The control box on a tug's mast is 400 mm wide and 360 mm high, and needs a door that keeps dust out. Closed, the door's rim stands 4 mm off the box's, and a foam gasket between them pushes back with 100 N in all. The gasket is 7 mm wide and lies 3.5 mm in from the box's sides, so it misses the door's own wall. It meets a separate frame, 3 mm thick, 14 mm wide and 0.5 kg, which is welded into the door flush with its rim. The door hangs at its lower edge on two bought hinges, 120 mm to each side of the middle. Each has two M4 screws 30 mm apart, 9 mm from the door's rim, whose pressed-in nuts need 5.4 mm holes. A 19 mm lock with flats 16 mm apart sits 148 mm above the door's middle; its cam grips 29 mm behind the door's face, behind a 3 mm lip that is flush with the box's rim. The hinges hold 6 N m at any angle. 120 a year.

The lock sets the depth: 29 mm less the 3 mm lip and the 4 mm gap leaves 22 mm. So the door is a shallow tray with walls 22 mm high all round, folded from one sheet of 1.5 mm DC01. The corners close up for welding, except for a notch 3.5 mm square that the bends leave at each corner of the face. The weld must fill it too, which keeps the dust out there.

The walls also do the stiffening. The lock holds only the middle of the upper edge, and the gasket pushes that edge away with about 50 N. A wall 22 mm high gives way by about 0.1 mm at the corners, so the seal stays even.

The bare door weighs 2.1 kg. With its frame and lock it is 2.6 kg, centred 0.19 m from the hinges' pins, and pulls on the hinges with up to 2.6 × 9.81 × 0.19 = 4.8 N m. They hold 6 N m, so the door stays open at any angle. The lock's hole has two flats, 16.2 mm apart, so the barrel cannot turn with the key. The hinge holes lie in the lower wall, 13 mm from the face.

CAD program (FreeCAD, mm):

```python
"""Door. Its face lies on z = 0, its hinged edge at +y."""

import FreeCAD as App
import Part
from FreeCAD import Vector

MAST_Y = 960
BOX_T = 1.5
PLATE = 6
BEND_R = 2
BOX_W = 400
BOX_H = 360
BOX_DEEP = 124
DOOR_DEEP = 22
DOOR_GAP = 4
BOX_BACK_Y = MAST_Y - PLATE / 2
BOX_MOUTH_Y = BOX_BACK_Y - BOX_DEEP
DOOR_Y, SEAM_Y = BOX_MOUTH_Y - DOOR_GAP - DOOR_DEEP, BOX_MOUTH_Y - DOOR_GAP / 2
LOCK_Z = 148
HINGE_X = 120
HINGE_HOLES = (11, 15)
BACK = Vector(0, 1, 0)
ABOVE = Vector(0, 0, 1)
SIDES = (-1, 1)


def rounded(wide, long, low, high, r):
    """A block from z = low to high, with its two lower edges along y rounded."""
    block = Part.makeBox(wide, long, high - low, Vector(-wide / 2, -long / 2, low))
    edges = [e for e in block.Edges
             if abs(e.CenterOfMass.z - low) < 1e-6 and abs(e.CenterOfMass.y) < 1e-6]
    return block.makeFillet(r, edges)


def folded(wide, long, high, t):
    """Sheet on z = 0 that is folded up at both sides, and runs along y."""
    outer = rounded(wide, long, 0, high, BEND_R + t)
    return outer.cut(rounded(wide - 2 * t, long, t, high, BEND_R))


def pan(wide, long, high, t):
    """Sheet on z = 0 with walls folded up at both sides and both ends; the corners are closed for welding."""
    bend, x, y = BEND_R + t, wide / 2, long / 2
    sheet = folded(wide, long - 2 * bend, high, t)
    walls = [folded(long, wide - 2 * bend, high, t).rotated(Vector(0, 0, 0), ABOVE, 90)]
    end_wide = wide - 2 * t - 0.4
    for side in SIDES:
        walls.append(Part.makeBox(t, long, high - bend, Vector(side * (x - t / 2) - t / 2, -y, bend)))
        walls.append(Part.makeBox(end_wide, t, high - bend, Vector(-end_wide / 2, side * (y - t / 2) - t / 2, bend)))
    return sheet.multiFuse(walls).removeSplitter()


HINGE_SCREW_X = [side * HINGE_X + k * HINGE_HOLES[1] for side in SIDES for k in SIDES]

door = pan(BOX_W, BOX_H, DOOR_DEEP, BOX_T)

# 19 mm cam lock, with two flats
lock = Part.makeCylinder(9.6, BOX_T, Vector(0, -LOCK_Z, 0))
lock = lock.common(Part.makeBox(16.2, 20, BOX_T, Vector(-16.2 / 2, -LOCK_Z - 20 / 2, 0)))

screw_z = SEAM_Y - HINGE_HOLES[0] - DOOR_Y
screws = [Part.makeCylinder(5.4 / 2, 3 * BOX_T, Vector(x, BOX_H / 2 - 1.5 * BOX_T, screw_z), BACK)
          for x in HINGE_SCREW_X]

result = door.cut([lock, *screws])
Part.show(result)
```
